We trim a manifold's vacuum by letting room air in past a hand knob. You are designing the fixed half of that valve.

**Knob (PVDF), depths from its open end:** bore 10.5 mm to 8 mm deep; then a 45 degree seat narrowing from 9.4 to 8 mm; then M8 x 1 thread to 17 mm. Air enters through 2.5 mm vents at 6.5 mm. Two turns take it from shut to wide open. An 8 x 1.5 mm O-ring, squeezed 10%, must brake it; this ring seals nothing.

**Block:** G1/8 port 12 mm deep, with a PTFE washer on its floor, 3 mm thick with a 4.2 mm bore. The washer must be touched while your shoulder is still 1 mm clear of the block.

Wide open, with 30 kPa of vacuum, the valve should pass 21 l/min of room air. Shut, it holds 80 kPa. The hand applies up to 80 N mm. It works at 5 to 40 °C near solvent vapour and is taken apart for cleaning. Yearly need: 500.

The knob's plastic seat needs a hard, smooth partner that solvent vapour won't attack, so the body is stainless 316. Turning it from 13 mm hexagon bar leaves the spanner flats ready made.

A 45 degree cone starts at 9 mm across and meets the knob's seat in a band from 9 down to 8 mm. Beyond it, the M8 x 1 thread lifts the knob 2 mm in two turns.

Before the cone, a 10.3 mm spigot guides the skirt. Its groove has a 7.8 mm root, leaving the 1.5 mm cord 1.35 mm of room: the 10% squeeze. The body then steps down to 9 mm, so air from the vents can reach the seat.

The flow needs about 21 l/min / (0.6 x 185 m/s) = 3.2 mm². A 2 mm cross hole through both sides of the neck gives 6.3 mm². The vents and ducts in series take some of that, so the flow must be tested.

The G1/8 stud is 10 mm long: 12 - 3 + 1. Its 4 mm bore stays inside the washer's.

The part in CadQuery (millimetres):

```python
"""Bleed body.

z = 0 is the shoulder that faces the block, and the knob lies toward +z. SPIGOT_TO, RING_AT, SKIRT_L, CROSS_AT, NECK_TO and
THREAD_TO count from the open end of the shut knob, which is at KNOB_Z.
"""

import math

import cadquery as cq

M8F = (8, 1)
G18 = (9.73, 0.907)
RELIEF, LEAD = 1.5, 0.7  # a thread's relief groove and starting chamfer
DUCT_D = 4
BLEED_STUD = 10
BLEED_AF, BLEED_HEX_L, KNOB_GAP = 13, 9, 2
KNOB_D = 15
SKIRT_L = 8
SPIGOT_D, SPIGOT_TO = 10.3, 5.3
RING_W = 2
RING_AT = 3.5
RING_ROOT = 7.8
SEAT_D, CONE_D, NECK_D, NECK_TO, THREAD_TO = 9.4, 9, 6.4, 11, 16  # the knob's seat shuts on the body's cone, both at 45 degrees
CROSS_D, CROSS_AT, BLEED_BORE = 2, 10, 3.2  # the air enters the body between cone and thread
KNOB_Z = BLEED_HEX_L + KNOB_GAP
NOSE_Z = KNOB_Z + THREAD_TO


def stud(thread, length):
    """A threaded stud under z = 0, from its tip to the end of its relief."""
    r, root = thread[0] / 2, thread[0] / 2 - LEAD
    return [(root, -length), (r, LEAD - length), (r, -RELIEF), (root, -RELIEF), (root, 0)]


def bleed_outline():
    """From the hexagon to the nose, without the O-ring's groove."""
    r = M8F[0] / 2
    on_cone = [(d / 2, SKIRT_L + (SEAT_D - d) / 2) for d in (CONE_D, NECK_D)]
    points = [(SPIGOT_D / 2, -KNOB_GAP), (SPIGOT_D / 2, SPIGOT_TO), (CONE_D / 2, SPIGOT_TO), *on_cone, (NECK_D / 2, NECK_TO), (r, NECK_TO + M8F[1]),
              (r, THREAD_TO - LEAD), (r - LEAD, THREAD_TO)]
    return [(radius, KNOB_Z + z) for radius, z in points]


hexagon = cq.Workplane("XY").polygon(6, BLEED_AF / math.cos(math.pi / 6)).extrude(BLEED_HEX_L)
ring_groove = (
    cq.Workplane("XY", origin=(0, 0, KNOB_Z + RING_AT - RING_W / 2))
    .circle(KNOB_D / 2)
    .circle(RING_ROOT / 2)
    .extrude(RING_W)
)
bore = cq.Workplane("XY", origin=(0, 0, -BLEED_STUD)).circle(BLEED_BORE / 2).extrude(BLEED_STUD + NOSE_Z)
duct = cq.Workplane("XY", origin=(0, 0, -BLEED_STUD)).circle(DUCT_D / 2).extrude(BLEED_STUD + BLEED_HEX_L)
cross_hole = (
    cq.Workplane("XZ", origin=(0, 0, KNOB_Z + CROSS_AT))
    .circle(CROSS_D / 2)
    .extrude(KNOB_D / 2, both=True)
)

result = (
    cq.Workplane("XZ")
    .polyline([(0, -BLEED_STUD), *stud(G18, BLEED_STUD), *bleed_outline(), (0, NOSE_Z)])
    .close()
    .revolve(360, (0, 0, 0), (0, 1, 0))
    .union(hexagon)
    .cut(ring_groove)
    .cut(bore)
    .cut(duct)
    .cut(cross_hole)
)
```
